Behind a floating block in a gear pump, outlet oil at up to 250 bar must be kept from suction oil. The seal lies in a groove in the block's back and presses on a flat end wall, which stands 0 to 0.12 off the block.

Datum: midway between two centres at y = ±16, suction at +x. The groove is 4 wide and 1.8 deep, with 0.2 floor radii. Its middle line is a 3: it crosses y = 0 at x = -1.5, bends on 2.5 radii into 14 radius bows round the outlet side of both centres, and turns out on 3 radii through the block's rim at the suction side. High pressure is outside the 3. The rim clears the surrounding bore by 0.02.

A hard plastic strip, 1.4 wide and 1 high, shares the groove along its low-pressure wall and must stay against the end wall. Mineral oil, -20 to 80 °C; 12,000 a year.

An L section does both jobs. The upright, 1.3 wide and 2.3 high, seals on the end wall. The foot, 1.12 high, runs under the plastic strip and lifts it, so the strip covers the gap on the low-pressure side and the rubber can't be pushed into it.

Both parts must stay squeezed as the block floats. With the gap between 0 and 0.12, the upright is squeezed 22 to 17% and the foot 29 to 18%. Seal and strip together fill 5.96 of the groove's 7.2 mm², or 83%, which leaves the rubber room to spread.

The seal is 2.7 wide in all and follows the groove's low-pressure wall, so outlet oil enters the free 1.3 beside it and presses it home. Its ends stand 0.2 past the rim and close the 0.02 gap to the bore.

Nitrile suits mineral oil at these temperatures, and moulding gives the curved path in one piece.

CAD program (CadQuery, mm):

```python
"""Compensation seal. Its foot lies under the backup strip and holds that on the end wall, wherever the block floats."""

import math
import cadquery as cq

OFFSET = 16  # half the centre distance
AXES = DRIVE, DRIVEN = (0, OFFSET), (0, -OFFSET)
BORE_D = 37.3
BLOCK_D = BORE_D - 0.04
SEAL_R, SEAL_WAIST_R, SEAL_KNEE_R, SEAL_WRAP = 14, 2.5, 3, 85  # middle of the 3-shaped groove
SEAL_GROOVE_W = 4
SEAL_W = 2.7
SEAL_H = 2.3
SEAL_FOOT_H = 1.12
SEAL_END = 0.2
BACKUP_W = 1.4


def polar(r, degrees, centre=(0, 0)):
    return (
        centre[0] + r * math.cos(math.radians(degrees)),
        centre[1] + r * math.sin(math.radians(degrees)),
    )


def seal_line(out, leg=6):
    """The 3 round both centres, open to the inlet; out moves it towards the high-pressure side."""
    reach = SEAL_R + SEAL_WAIST_R
    swing = math.degrees(math.asin(OFFSET / reach))
    nose = (SEAL_WAIST_R - out - polar(reach, swing)[0], 0)
    bow_r, knee_r = SEAL_R + out, SEAL_KNEE_R - out
    bow_start, bow_end = 180 + swing, 90 - SEAL_WRAP
    knee = polar(SEAL_R + SEAL_KNEE_R, bow_end, DRIVE)
    knee_end = polar(knee_r, bow_end + 270, knee)
    half = [
        polar(bow_r, bow_start, DRIVE),
        polar(bow_r, (bow_start + bow_end) / 2, DRIVE),
        polar(bow_r, bow_end, DRIVE),
        polar(knee_r, bow_end + 225, knee),
        knee_end,
        polar(leg, bow_end, knee_end),
    ]
    return [(x, -y) for x, y in reversed(half)] + [nose] + half


def follow(sketch, points):
    """Draw a leg, the five arcs of the 3 and the other leg, from the first point on."""
    sketch = sketch.lineTo(*points[1])
    for i in range(2, 12, 2):
        sketch = sketch.threePointArc(points[i], points[i + 1])
    return sketch.lineTo(*points[12])


def seal_band(start, width, height):
    """A band of the 3-shaped groove, from start outside its low-pressure wall, with its legs running past the rim."""
    near, far = [seal_line(start - SEAL_GROOVE_W / 2 + out) for out in (0, width)]
    far.reverse()
    band = follow(cq.Workplane("XY").moveTo(*near[0]), near)
    band = follow(band.lineTo(*far[0]), far)
    return band.close().extrude(height)


# drawn free: the end wall squeezes it by a fifth, and its ends press on the bore
rim_r = BLOCK_D / 2 + SEAL_END
rim = (
    cq.Workplane("XY")
    .moveTo(*DRIVE).circle(rim_r).extrude(SEAL_H)
    .moveTo(*DRIVEN).circle(rim_r).extrude(SEAL_H)
)

result = (
    seal_band(0, SEAL_W, SEAL_FOOT_H)
    .union(seal_band(BACKUP_W, SEAL_W - BACKUP_W, SEAL_H))
    .intersect(rim)
    .clean()
)
```
